- Moving half of a double-break control contact: it joins two fixed tips, 18 mm apart between centres, at 400 V and about 0.8 A (320 VA / 400 V at pull-in, estimated).
- It carries two tips of its own, 4 mm across, brazed on at ±9 mm from its middle.
- One works in a contactor's carrier. The tower there is 10 mm deep along the part and has a notch 4.4 mm wide, with an 11 mm wide window above it for insertion.
- Two work in an overload relay, between pairs of ribs 10 mm long and 4.7 mm apart, each on a flat plunger.
- A spring presses on the middle. The strongest gives 0.28 N/mm × 9 mm = 2.5 N with the contacts closed.
- It must stay in line with the fixed tips while it moves, by up to 5 mm (the carrier's stroke of 7 mm, less the last 2 mm, in which the contacts are already closed).
- Make 60,000 a year.

The part needs two tips on one stiff, conducting strip that its guides can hold in line. I blank it from 1 mm brass, 23 × 7 mm. The ends are wide enough for the 4 mm tips and reach 0.5 mm beyond them.

Two notches in the long sides leave a neck 4 mm wide and 10.6 mm long. In the carrier the neck has 0.2 mm at each side, and between the relay's ribs 0.35 mm. The notches' ends stand astride the 10 mm tower or ribs with at least 0.3 mm to spare, so the bridge cannot creep lengthwise off its tips. The same cut therefore guides it in both devices, without a pin or a hole.

The neck is also the weakest section. With the full 2.5 N at the middle, 1.25 N × 9 mm / (4 × 1² / 6 mm³) = 17 MPa, which brass bears easily. Current is no limit either: 0.8 A / 4 mm² = 0.2 A/mm².

CAD program (build123d, mm):

```python
"""Control bridge."""

from build123d import *

DRAFT = 0.5
PLAY = 0.2
CONTROL_BRIDGE = (7, 23, 4, 1)
TOWER = (15, 10)
SIDES, MIDDLE = (1, -1), [(0, 0)]


def boss(size, z0, z1, at=MIDDLE, r=0, end_r=0, draft=DRAFT, sides=0, mode=Mode.ADD):
    """A drafted extrusion that narrows from z0 to z1. size: a diameter, (width, height) or (x0, x1, y0, y1).
    r rounds its corners, end_r the edges at z1."""
    with BuildSketch(Plane.XY.offset(z0)) as plan:
        with Locations(*at):
            if sides:
                RegularPolygon(size / 2, sides, major_radius=False)
            elif not isinstance(size, tuple):
                Circle(size / 2)
            elif len(size) == 2:
                Rectangle(*size)
            else:
                with Locations((size[0], size[2])):
                    Rectangle(size[1] - size[0], size[3] - size[2], align=Align.MIN)
        if r:
            fillet(plan.vertices(), r)
    solid = extrude(plan.sketch, abs(z1 - z0), taper=draft, mode=Mode.PRIVATE)
    if end_r:
        solid = Compound([s.fillet(end_r, s.edges().group_by(Axis.Z)[-1]) for s in solid.solids()])
    add(solid if z1 > z0 else solid.mirror(Plane.XY.offset(z0)), mode=mode)


def pocket(size, z0, z1, at=MIDDLE, **how):
    boss(size, z0, z1, at, mode=Mode.SUBTRACT, **how)


def slab(size, z0, z1, at=MIDDLE, **how):
    boss(size, z0, z1, at, draft=0, **how)


def hole(size, z0, z1, at=MIDDLE, **how):
    pocket(size, z0, z1, at, draft=0, **how)


def bridge(width, length, neck, thickness):
    with BuildPart() as p:
        slab((width, length), 0, thickness, r=1.5)
        hole((4, TOWER[1] + 3 * PLAY), 0, thickness, [(s * (neck / 2 + 2), 0) for s in SIDES], r=0.5)
    return p.part


result = bridge(*CONTROL_BRIDGE)
```
